The laser sensor that rides beside a welding torch gets hit by spatter thrown back off the work. Please protect the front half of its outer face, the one turned away from the torch, and keep slanting drops off the window at its front.

That outer face is 56 mm wide and has two M4 threads, 28 mm apart. Measured forward from the line of these threads, the flat face ends at 27 mm and the window's plane is at 39 mm. The laser looks forward from well below this face, through a window 30 to 56 mm down, and must not be blocked. Whatever you add counts against the robot's 6 kg payload, and welders will want to wipe it clean or change it quickly. We'll make 120 a year, plus spares.

Molten steel sticks to a surface that it can heat. Copper carries the heat off so fast that most drops freeze and fall away, so the shield is a plain copper plate, 3 mm thick.

It is 90 x 56 mm, as wide as the sensor. It starts 13 mm behind the screws and ends 77 mm ahead of them, which puts 38 mm of roof in front of the window. It stays in the plane of the outer face, so the beam passes beneath it. The window reaches 56 mm below the roof, so the whole of it is sheltered only from drops that slant by more than about 56 degrees to the beam (56 / 38 = tan 56°); at 45 degrees its lowest 18 mm lie open. Nor can the shield stop a drop that flies straight at the window; only a clear pane could stand there. So the shield alone doesn't keep all slanting drops off, as you asked: the window must also get a clear pane that lets the laser's light through and can be changed when it is spattered. It catches whatever passes under the roof.

Two 4.5 mm holes take M4 screws, so it comes off in a minute. The corners are rounded to 5 mm. It weighs 9 x 5.6 x 0.3 x 8.96 = 135 g, little enough for the payload.

The model, in build123d:

```python
"""Spatter shield. x runs forward, with the line of the two screws at x = 325; z = 0 lies on the sensor's outer face."""

import math
from build123d import *

CLEAR = {3: 3.4, 4: 4.5, 5: 5.5, 6: 6.6, 8: 9, 10: 11, 12: 13.5, 16: 17.5, 20: 22}  # ISO 273
REAMER_STOP = 0.5  # short of the drill's cone
SHIELD_SCREWS = [(325, -14), (325, 14)]


def outline(*points):
    """A sketch through corners (x, y) or (x, y, radius)."""
    edges, ends = [], []
    for a, b, c in zip(points[-1:] + points[:-1], points, points[1:] + points[:1]):
        p = Vector(*b[:2])
        u, v = (Vector(*a[:2]) - p).normalized(), (Vector(*c[:2]) - p).normalized()
        if len(b) > 2 and b[2]:
            half = math.acos(u.dot(v)) / 2
            ends.append((p + u * (b[2] / math.tan(half)), p + (u + v).normalized() * (b[2] / math.sin(half) - b[2]), p + v * (b[2] / math.tan(half))))
            edges.append(Edge.make_three_point_arc(*ends[-1]))
        else:
            ends.append((p, p, p))
    return closed(edges + [Edge.make_line(a[2], b[0]) for a, b in zip(ends, ends[1:] + ends[:1])])


def closed(edges):
    sketch = Face(Wire(edges))
    return sketch if sketch.normal_at().Z > 0 else Face(Wire([edge.reversed(reconstruct=True) for edge in edges[::-1]]))


def rect(x0, x1, y0, y1, r=0.0):
    return outline((x0, y0, r), (x1, y0, r), (x1, y1, r), (x0, y1, r))


def prism(sketch, z0, z1, plane=Plane.XY, mode=Mode.ADD, taper=0.0, edge=0.0):
    """Extrudes a sketch from z0 to z1 over a plane; with taper it narrows toward z1, where its edge may be rounded."""
    if not taper:
        extrude(plane.offset(z0) * sketch, amount=z1 - z0, dir=plane.z_dir, mode=mode)
        return
    with BuildPart() as tapered:
        extrude(sketch, amount=abs(z1 - z0), taper=taper)
        if edge:
            fillet(tapered.faces().sort_by(Axis.Z)[-1].edges(), edge)
        if z1 < z0:
            mirror(about=Plane.XY, mode=Mode.REPLACE)
    add(plane.offset(z0) * tapered.part, mode=mode)


def turned(profile, plane=Plane.XY, mode=Mode.ADD):
    """Revolves a profile (radius, z[, corner radius]) about the plane's normal."""
    side = Plane(plane.origin, x_dir=plane.x_dir, z_dir=-plane.y_dir)
    revolve(side * outline(*profile), Axis(plane.origin, plane.z_dir), mode=mode)


def sunk(profile, plane, points):
    """The same turned hole at each point of a plane."""
    with BuildPart() as tool:
        turned(profile)
    with Locations(*(plane.location * Pos(*p) for p in points)):
        add(tool.part, mode=Mode.SUBTRACT)


def holes(plane, points, d, depth, above=0.0):
    sunk([(0, above), (d / 2, above), (d / 2, -depth), (0, -depth)], plane, points)


def threaded(plane, points, m, depth, pitch=None):
    """Threads that go right through; pitch, if they are fine."""
    sunk([(0, 0), (m / 2, 0), (m / 2, -depth), (0, -depth)], plane, points)


def reamed(plane, points, d, depth):
    """H7 holes with a lead-in; the drill goes on under them."""
    drill, end = d / 2 - 0.1, depth + REAMER_STOP
    sunk([(0, 0), (d / 2 + 0.3, 0), (d / 2, -0.3), (d / 2, -depth), (drill, -depth), (drill, -end), (0, -end - drill * math.tan(math.radians(20)))], plane, points)


def top(z):
    return Plane.XY.offset(z)


def plate(sketch, t, *patterns):
    """A flat piece with its patterns of holes (points, diameter[, kind])."""
    with BuildPart() as flat:
        prism(sketch, 0, t)
        for points, d, *kind in patterns:
            {"tapped": threaded, "reamed": reamed, "plain": holes}[kind[0] if kind else "plain"](top(t), points, d, t)
    return flat.part


result = plate(rect(312, 402, -28, 28, 5), 3, (SHIELD_SCREWS, CLEAR[4]))
```
